Each drive wheel of a 130 kg indoor robot platform hangs on an upright motor plate, which must be tied to the chassis' main plate. Two of these ties serve each wheel, one ahead of the motor and one behind it.

Requirements, measured from the wheel's axle line and the floor pan's top:
- Main plate's outer face to motor plate's inner face: 185 mm. Both are mild steel, 5 and 8 mm thick.
- The wheel's middle runs 37 mm beyond the motor plate's inner face.
- The motor between the ties has a radius of 45 mm about the axle line. The motor plate ends 108 mm from that line, and is 98 mm high from the pan up.
- Load: up to 1,000 N upward at the wheel, shared by two ties.
- Chassis is painted after joining.
- 40 a year.

This is a short cantilever, so I want a closed section that only needs cutting to length. Square tube of S235, 40 × 40 × 2 mm, fits the 63 mm between motor and plate edge, and welds to both plates.

The moment at the main plate is 1,000 × (185 + 37) = 222 N m, or 111 N m for each tube. The section modulus is (40⁴ − 36⁴) / 12 / 20 = 3,670 mm³ with sharp corners and about 3,470 mm³ with the tube's rounded ones, which gives 32 MPa even if the floor pan helps with nothing. Thinner tube would carry it too, but 2 mm is easier to weld to plates of 5 and 8 mm.

The tube is sawn square at 185 mm. Welding closes both ends, so a 4 mm hole in the middle of one side lets the hot air out; otherwise it would blow through the last of the weld.

The model, in CadQuery:

```python
"""Outrigger. The origin is the tube's middle, 80 mm from the wheel's axle line and 20 mm above the floor pan's top; y runs from plate to plate, z up."""

import cadquery as cq

SPINE_Y = 78
SPINE_T = 5
MOTOR_Y = 268
TUBE = 40


def box_tube(wide, high, long, wall):
    outer = (
        cq.Workplane("XZ")
        .rect(wide, high)
        .extrude(long / 2, both=True)
        .edges("|Y")
        .fillet(2 * wall)
    )
    inner = (
        cq.Workplane("XZ")
        .rect(wide - 2 * wall, high - 2 * wall)
        .extrude(long / 2, both=True)
        .edges("|Y")
        .fillet(wall)
    )
    return outer.cut(inner)


OUTRIGGER_L = MOTOR_Y - SPINE_Y - SPINE_T

tube = box_tube(TUBE, TUBE, OUTRIGGER_L, 2)
tube = tube.faces(">Z").workplane(origin=(0, 0, 0)).hole(4, 2)  # vent

result = tube
```
